A sideboard cabinet has four corner posts. One pattern of lengthwise member joins them at the lower front, lower rear and upper front, and under the shelf's rear edge.

- Posts: 20 mm square, with facing sides 1940 mm apart. The member's outer face lies flush with theirs.
- Upper front place: a 20 mm square upright supports the member at mid-length, leaving 960 mm clear on each side.
- Lower places: three cross members butt against the inner side, at mid-length and 490 mm to each side of it.
- Worst load: 185 N downward in the middle of a 960 mm bay, after the top's own frame has taken its share.
- Sag: 4 mm at most, since doors hang 5 mm below.
- Joints must suit a steel-welding shop.
- Indoor use; 1,200 a year.

Sag decides this member, because the doors hang only 5 mm below it. I use S235 square tube, 20 × 20 × 1.2 mm, the same width as the posts, so it lies flush on both sides and gives flat faces for welding the cross members.

As a simple beam over one bay it carries 185 × 960/4 = 44.4 Nm. With a section modulus of 506 mm³ that is 88 MPa, against a yield of 235 MPa. The sag is 3.2 mm, inside the 4 mm allowed.

The length is 1940 mm with square ends, so it butts between the posts. It is sawn to a length stop and has no holes or handed features, so one part serves all four places. It is welded in, then powder coated with the body.

CAD program (OpenSCAD, mm):

```openscad
// Long rail.

$fn = 96;

TUBE = 20;
FRAME_TUBE = [TUBE, TUBE, 1.2, 2];
FRAME_L = 1980;
LONG_RAIL_L = FRAME_L - 2 * TUBE;
section = FRAME_TUBE;
length = LONG_RAIL_L;

w = section[0];
h = section[1];
wall = section[2];
r = section[3];
eps = 0.01;

module rounded_rect(w, h, r) {
    offset(r = r)
        square([w - 2 * r, h - 2 * r], center = true);
}

module bore() {
    linear_extrude(height = length + 2 * eps, center = true)
        rounded_rect(w - 2 * wall, h - 2 * wall, r - wall);
}

module tube() {
    difference() {
        linear_extrude(height = length, center = true)
            rounded_rect(w, h, r);
        bore();
    }
}

tube();
```
